Two copper slip rings feed 110 V DC at 6.7 A to a magnetic chuck that turns at up to 33 rpm; this part carries them on the chuck's hollow iron shaft and insulates them from it. Take the shoulder under the shaft's bearing seat as datum and measure downward. The shaft is 60.08 mm across for 62 mm, and below that an earthing brush runs on bare metal. The rings, 76 mm bore, 90 mm outside and 14 mm high, must sit at 24 to 38 mm and 44 to 58 mm to meet their brushes. One 3 mm lead for each ring comes out of a 6 mm hole in the shaft, at 31 and at 51 mm, on opposite sides. The chamber is dry but collects carbon dust. Yearly need: 40.

Carbon dust makes the surface path between copper and iron matter more than the thickness. Phenolic laminate insulates, holds a press fit and turns cleanly. Forty pieces a year don't pay for a mould, so it is turned from laminated tube.

The bore is 60 mm, which leaves an 8 mm wall under the rings. The sleeve fills the 62 mm of shaft. Below the lower ring 4 mm of it stand free, and with the end face that gives a path of about 11 mm to the shaft. Between the rings there are 6 mm.

The upper part grows to 84 mm, and this shoulder sets the upper ring at 24 mm. Both rings come on from below over a 76.08 mm seat, a light press. Two radial holes of 6 mm meet those in the shaft, so each lead runs straight out to the back of its ring.

CAD program (OpenSCAD, mm):

```openscad
// Slip ring sleeve, upright as fitted. Its top end, at z = -70, meets the
// shaft's shoulder, from which the brief measures downward.

$fn = 192;

SLIP_RING_Z = [-128, -108];
SLEEVE_Z = [-132, -70];
SLIP_RING_W = 14;

BORE_D = 60;
SEAT_D = 76.08;
COLLAR_D = 84;
COLLAR_Z = SLIP_RING_Z[1] + SLIP_RING_W;
EDGE = 1;
LEAD_HOLE_D = 6;

// The section (r, z), with a chamfer on each outer corner.
module section() {
    bore = BORE_D / 2;
    seat = SEAT_D / 2;
    collar = COLLAR_D / 2;
    polygon([
        [bore, SLEEVE_Z[0] + EDGE],
        [bore + EDGE, SLEEVE_Z[0]],
        [seat - EDGE, SLEEVE_Z[0]],
        [seat, SLEEVE_Z[0] + EDGE],
        [seat, COLLAR_Z],
        [collar - EDGE, COLLAR_Z],
        [collar, COLLAR_Z + EDGE],
        [collar, SLEEVE_Z[1] - EDGE],
        [collar - EDGE, SLEEVE_Z[1]],
        [bore + EDGE, SLEEVE_Z[1]],
        [bore, SLEEVE_Z[1] - EDGE]
    ]);
}

// One hole to the middle of each slip ring, on opposite sides.
module lead_holes() {
    for (k = [0, 1])
        rotate([0, 0, 180 * k])
            translate([0, 0, SLIP_RING_Z[k] + SLIP_RING_W / 2])
                rotate([0, 90, 0])
                    cylinder(d = LEAD_HOLE_D, h = 40);
}

difference() {
    rotate_extrude() section();
    lead_holes();
}
```
